Please design the large gear that drives the hollow reducer in a robot's swivel. Heights count from the end face of the reducer's input sleeve.

The sleeve has a Ø124 flange, a Ø64 bore and six M6 on Ø106. The pinion has 29 teeth, module 2, 20°, and stands 126 from the axis; its teeth run from −4 to +18. A ball bearing, 80 × 100 × 10, steadies the gear from +21 to +31, with its inner ring turning. A fixed Ø60 tube passes through the middle.

Peak torque is 75 N m on the gear, at up to 1140 rpm, in grease. The robot must repeat within ±0.05 mm, so keep the play at the pitch circle under 0.1. We have no way to grind teeth. Yearly need: 400.

Centre distance and module fix the count: 2 × 126 / 2 − 29 = 97 teeth. The pitch line then runs at 11.6 m/s. A quench after cutting would distort the teeth, and they couldn't be ground true. So the blank is 42CrMo4 already at 30 HRC, and finish-hobbing is the last cut.

The tooth force is 75/0.097 = 773 N. On 20 mm of face the contact stress is 475 × √(773/(20 × 58) × 1.30) = 442 MPa, before dynamic load. The teeth are thinned by 0.04. With a pinion thinned alike, the play is 0.08.

A recess 3 mm deep centres the gear on the sleeve's flange. Recess and bearing seat are ground, and the teeth are hobbed on them, so all three run true. The seat is 0.02 over 80 to hold the turning ring. The Ø64 bore clears the tube by 2 mm all round. The screw heads sink 7 mm into the face, and six Ø22 holes save weight.

The model, in CadQuery:

```python
"""J1 gear. z = 0 is its face toward the reducer, 3 below the end face of the input sleeve: the brief's heights are z - 3."""

import math
import cadquery as cq

PRESS = 0.02
EDGE = 0.5
CLEAR = {2: 2.4, 3: 3.4, 4: 4.5, 5: 5.5, 6: 6.6, 8: 9, 10: 11, 12: 13.5}


def polar(r, degrees):
    return r * math.cos(math.radians(degrees)), r * math.sin(math.radians(degrees))


def ring(count, circle, start=0):
    return [polar(circle / 2, start + k * 360 / count) for k in range(count)]


J1_BEARING = (80, 100, 10)
J1_MODULE = 2
J1_GEAR = 97
BACKLASH = 0.04  # off each gear's teeth; J1's mesh leaves the wrist 0.02 to each side


def tooth_gaps(module, teeth, start, end):
    """Involute gaps of 20 degrees, with a tooth on the x axis."""
    pitch_r = module * teeth / 2
    base, root, out = pitch_r * math.cos(math.radians(20)), pitch_r - 1.25 * module, pitch_r + 1.1 * module

    def involute(radius):
        a = math.acos(min(base / radius, 1))
        return math.tan(a) - a

    def flank(r, side):
        half = (math.pi * module / 2 + BACKLASH) / (2 * pitch_r) + involute(r) - involute(pitch_r)
        return polar(r, 180 / teeth + side * math.degrees(half))

    low = max(base, root + 0.2 * module)
    right, left = ([flank(low + (out - low) * k / 4, side) for k in range(5)] for side in (-1, 1))
    cutter = (
        cq.Workplane("XY", origin=(0, 0, start))
        .moveTo(*flank(root, -1))
        .lineTo(*right[0])
        .spline(right[1:], includeCurrent=True)
        .lineTo(*left[-1])
        .spline(left[-2::-1], includeCurrent=True)
        .lineTo(*flank(root, 1))
        .close()
        .extrude(end - start)
        .val()
    )
    return cq.Compound.makeCompound(
        [cutter.rotate((0, 0, 0), (0, 0, 1), k * 360 / teeth) for k in range(teeth)]
    )


def tip(module, teeth):
    return module * (teeth + 2)


J1_SLEEVE_D = 124
J1_GEAR_BOLTS = ring(6, 106)


def make_j1_gear():
    tip_r = tip(J1_MODULE, J1_GEAR) / 2
    shoulder_r = (J1_BEARING[0] + 5) / 2
    seat_r = (J1_BEARING[0] + PRESS) / 2
    sleeve_r = J1_SLEEVE_D / 2
    bore_r = 64 / 2

    blank = (
        cq.Workplane("XZ")
        .polyline([
            # outside, in rising z
            (tip_r - EDGE, 0), (tip_r, EDGE), (tip_r, 20 - EDGE), (tip_r - EDGE, 20),
            (shoulder_r, 20), (shoulder_r, 24 - EDGE), (shoulder_r - EDGE, 24),
            (seat_r, 24), (seat_r, 34 - EDGE), (seat_r - EDGE, 34),
            # inside, back down
            (bore_r + EDGE, 34), (bore_r, 34 - EDGE), (bore_r, 3 + EDGE), (bore_r + EDGE, 3),
            (sleeve_r, 3), (sleeve_r, EDGE), (sleeve_r + EDGE, 0),
        ])
        .close()
        .revolve(360, (0, 0), (0, 1))
    )

    return (
        blank
        .copyWorkplane(cq.Workplane("XY", origin=(0, 0, 20)))
        # sleeve screws
        .pushPoints(J1_GEAR_BOLTS)
        .cboreHole(CLEAR[6], 11, 7)
        # lightening
        .pushPoints(ring(6, 156, 30))
        .hole(22)
        .cut(tooth_gaps(J1_MODULE, J1_GEAR, 0, 20))
    )


result = make_j1_gear()
```
